In a toy bead gun, a cam must pull the air nozzle back 9.4 mm so that a bead can drop. Design the link. x runs rearward, y sideways, z up.

- **Nozzle:** 8.3 mm, axis at y 0, z 11, with an 11 mm flange from x -7.2 to -5.7. A fixed breech ends at x -8.8. When closed, the nozzle's tip must be pressed on a soft lip at x -23.1 by the return spring, with 2 N against 0.7 N of air.
- **Cylinder:** underside at z 1, x 6 to 40.5.
- **Cam:** radius 9.6, about x 55, z -4.5, between y 2.3 and 5.3. Gear teeth beside it fill y ±2.3.
- **Return spring:** 3.6 mm inside, axis y 7.8, z -0.1, from x 57 to a wall at 80.4. It pushes 2 to 4 N.
- **Rails:** at z -1.2 and 5.1, from y 6.6 outward.
- **Case ribs:** two, at x 12 and 30, across the way under the cylinder. Their slots are open from y -3.15 to 9.55, down to z -1.2.

It works 2.4 times a second. 30,000 a year.

The only way from nozzle to cam is under the cylinder, so the link is a flat plate, 1.8 mm thick, with its top at z 0.8. That leaves 0.2 mm below the cylinder. I mould it in acetal, which slides on the case without grease.

At the front, two upright cheeks form a fork round the nozzle's flange, with 0.05 mm on each side at their foot. Their draft opens this to between 0.09 and 0.14 mm at the flange, so little stroke is lost. They are open at the top, and the nozzle is laid in. The front cheek stays clear of the breech, so that the lip stops the nozzle.

A cheek that reached forward to the breech's end, at x -8.8, would stop there with the nozzle at most 0.1 mm into its lip, and the play behind the flange takes up 0.09 mm of that. The draft on the cheek's front gives back 0.04 mm, so about 0.05 mm would be left. The breech would carry the spring's force instead of the lip, and moulding tolerances could leave a leak. So the front cheek's front face stands 0.3 mm further back, at x -8.5. The lip can now yield 0.35 mm before the cheek meets the breech, and it takes the full 2 N. The cheek is still 1.25 mm thick at its foot.

Up to x 35 the plate is 12.4 mm wide, and the slots in the case ribs guide it with 0.15 mm on each side. Behind that it narrows to a strip from y 6.4 to 9.4, which passes the cam 1.1 mm clear. At x 54.5 a lug reaches inward to y 3 and overlaps the cam by 2.3 mm. The lug's top and the plate's underside run between the rails with 0.2 mm each, so the cam can't tip the link.

A 2.8 mm wide tail enters the return spring and keeps it straight. At full stroke it stops about 1 mm before the wall.

The part in build123d (millimetres):

```python
"""The link, or tappet, with x, y and z as in the brief. The fork holds the nozzle's flange."""

from math import atan2, cos, degrees, radians, sin, tan
from build123d import *

DRAFT = 1.0
BORE_Y = 11
TEE = (-41, -8.8)
LIP_X = -23.1
NOZZLE, NOZZLE_D, NOZZLE_FLANGE, NOZZLE_STROKE, TAPPET_X, TAPPET_Y, TAPPET_LUG, LUG_TOP = (LIP_X - 0.1, -4), 8.3, (-7.2, -5.7), 9.6, TEE[1], (-1, 0.8), (54.5, 57), 4.9
RETURN_X = (57, 80.4)
RETURN_Z = -7.8


def polar(r, angle, about=(0, 0)):
    return (about[0] + r * cos(radians(angle)), about[1] + r * sin(radians(angle)))


def heading(a, b):
    return degrees(atan2(b[1] - a[1], b[0] - a[0]))


CUT = Mode.SUBTRACT
ALONG_X = Plane.YZ


def rect(x0, y0, x1, y1):
    return [(x0, y0), (x1, y0), (x1, y1), (x0, y1)]


def inset(points, by):
    """The polygon with its sides moved inward, all by one amount or each by its own."""
    count, moved = len(points), []
    by = by if isinstance(by, list) else [by] * count
    way = 1 if sum(a[0] * b[1] - b[0] * a[1] for a, b in zip(points, points[1:] + points[:1])) > 0 else -1
    for k, (x, y) in enumerate(points):
        n, m = polar(1, heading(points[k - 1], (x, y)) + 90 * way), polar(1, heading((x, y), points[(k + 1) % count]) + 90 * way)
        cross = n[0] * m[1] - n[1] * m[0]
        moved.append((x + (by[k - 1] * m[1] - by[k] * n[1]) / cross, y + (by[k] * n[0] - by[k - 1] * m[0]) / cross))
    return moved


def sketch(points, z=0, r=0):
    """A polygon at height z; r rounds all corners, or those that a dict names by their number."""
    face = Face(Wire.make_polygon([(x, y, z) for x, y in points]))
    for k, radius in (r if isinstance(r, dict) else dict.fromkeys(range(len(points)), r) if r else {}).items():
        face = face.fillet_2d(radius, [face.vertices().sort_by_distance((*points[k], z))[0]])
    return face


def pad(outlines, z0, z1, draft=DRAFT, r=0, mode=Mode.ADD, plane=Plane.XY):
    """Extrudes one outline, or a list of them, from z0 to z1, narrowing by the draft."""
    lean = abs(z1 - z0) * tan(radians(draft))
    tip_r = {k: v - lean for k, v in r.items()} if isinstance(r, dict) else r and r - lean
    outlines = outlines if isinstance(outlines[0], list) else [outlines]
    add([plane * Solid.make_loft([sketch(o, z0, r).outer_wire(), sketch(inset(o, lean), z1, tip_r).outer_wire()], ruled=True) for o in outlines], mode=mode)


def peg(places, d, z0, z1, draft=0.0, mode=Mode.ADD, plane=Plane.XY):
    """Round features of diameter d at z0, narrowing toward z1."""
    high, way = abs(z1 - z0), (0, 0, 1 if z1 > z0 else -1)
    seats = [Plane(origin=(*at, z0), z_dir=way) for at in (places if isinstance(places, list) else [places])]
    tip = d / 2 - high * tan(radians(draft))
    add([plane * (Solid.make_cone(d / 2, tip, high, s) if draft else Solid.make_cylinder(d / 2, high, s)) for s in seats], mode=mode)


def hole(places, d, mouth, floor, draft=0.0, plane=Plane.XY):
    peg(places, d, mouth, floor, draft, CUT, plane)


low, high = TAPPET_Y
cheeks = [rect(TAPPET_X + 0.3, -3, NOZZLE_FLANGE[0] - 0.05, 6), rect(NOZZLE_FLANGE[1] + 0.05, -3, NOZZLE[1] - 0.2, 6)]  # the front one stays clear of the breech, so that the lip stops the nozzle
with BuildPart() as tappet:
    pad([(TAPPET_X, -3), (35, -3), (35, 6.4), (TAPPET_LUG[0], 6.4), (TAPPET_LUG[0], 3), (TAPPET_LUG[1], 3), (TAPPET_LUG[1], 9.4), (TAPPET_X, 9.4)], low, high, 0)
    pad(cheeks, high, BORE_Y, 0.5)
    pad(rect(TAPPET_LUG[0], 3, TAPPET_LUG[1], 9.4), high, LUG_TOP, 0.5)
    pad(rect(TAPPET_LUG[1], -RETURN_Z - 1.4, RETURN_X[1] - NOZZLE_STROKE - 0.8, -RETURN_Z + 1.4), low, high, 0)
    hole((0, BORE_Y), NOZZLE_D + 0.15, TAPPET_X, NOZZLE[1], plane=ALONG_X)

result = tappet.part
```
